This plate carries the downward-facing motor of a rotor pair. Datum: motor axis, x outward, mm.

It closes the underside of an eight-sided frame that is 64 wide, runs from x = −30.4 to 38 on its underside, and has its corners cut at 45°, 35.4 from the axis. The frame has M3 threads at (±22.5, ±22.5).

The motor's face has four M3 threads on a 25 mm circle, at 45° to x. Its shaft end stands 3 mm out of that face, with a 9 mm circlip. Cooling slots in the face, 7 wide, are centred 15.3 from the axis at 0°, 90°, 180° and 270°, and need air.

The rotor pushes up with about 22 N, toward the frame, and twists with up to 0.6 N m. 240 a year, for outdoor use.

Thrust presses this plate against its frame, so the screws have little to do. The 0.6 N m twist, shared by four corner screws 31.8 mm from the axis, is under 5 N each. A flat 2 mm plate of 6061-T6 is enough, and nothing on it needs a bend or a thread. It is laser-cut, tumbled to take off the edge, and anodised.

The outline follows the frame's, with 3 mm corner radii; only its inward side, at x = −32, stands 1.6 mm past the frame, which does no harm. In the middle an 11 mm hole clears the 9 mm circlip by 1 mm all round and lets the shaft's end through.

Four 12 mm vents sit 17.5 mm from the axis, over the motor's cooling slots. They are as large as the neighbours allow in comfort: nearly 5 mm of metal stays between each vent and the nearest motor screw. All screw holes are 3.4 mm, for M3.

The model, in OpenSCAD:

```openscad
// Lower motor plate.

$fn = 96;
eps = 0.01;

PLATE_T = 2;
M3_CLEAR = 3.4;
MOUNT_HALF = 32;
MOUNT_NOSE = 38;
MOUNT_FLAT = 18;
CORNER_SCREWS = four(22.5, 22.5);
MOTOR_PLATE_HOLE = 11;
MOTOR_PLATE_VENT = 12;
MOTOR_PLATE_VENTS = ring_of(17.5, 4);
BASE_SCREWS = ring_of(12.5, 4, 45);  // four M3 on a 25 circle, the usual outrunner face

function ring_of(radius, count, first = 0) =
    [for (k = [0 : count - 1])
        let (a = first + 360 * k / count)
        radius * [cos(a), sin(a)]];

function four(x, y) = [[x, y], [-x, y], [-x, -y], [x, -y]];

module rounded(points, radius) {
    offset(r = radius)
        offset(delta = -radius)
            polygon(points);
}

// The plate's octagon; its inward side lies at x = -back.
module mount_plan(back) {
    a = MOUNT_HALF;
    b = MOUNT_FLAT;
    half = [[MOUNT_NOSE, a + b - MOUNT_NOSE], [b, a], [-b, a], [-back, a + b - back]];
    rounded(concat(half, [for (i = [3 : -1 : 0]) [half[i].x, -half[i].y]]), 3);
}

module holes(points, diameter) {
    for (p = points)
        translate([p.x, p.y, -eps])
            cylinder(d = diameter, h = PLATE_T + 2 * eps);
}

screws = CORNER_SCREWS;

difference() {
    linear_extrude(PLATE_T)
        mount_plan(MOUNT_HALF);
    holes(MOTOR_PLATE_VENTS, MOTOR_PLATE_VENT);
    holes([[0, 0]], MOTOR_PLATE_HOLE);
    holes(concat(BASE_SCREWS, screws), M3_CLEAR);
}
```
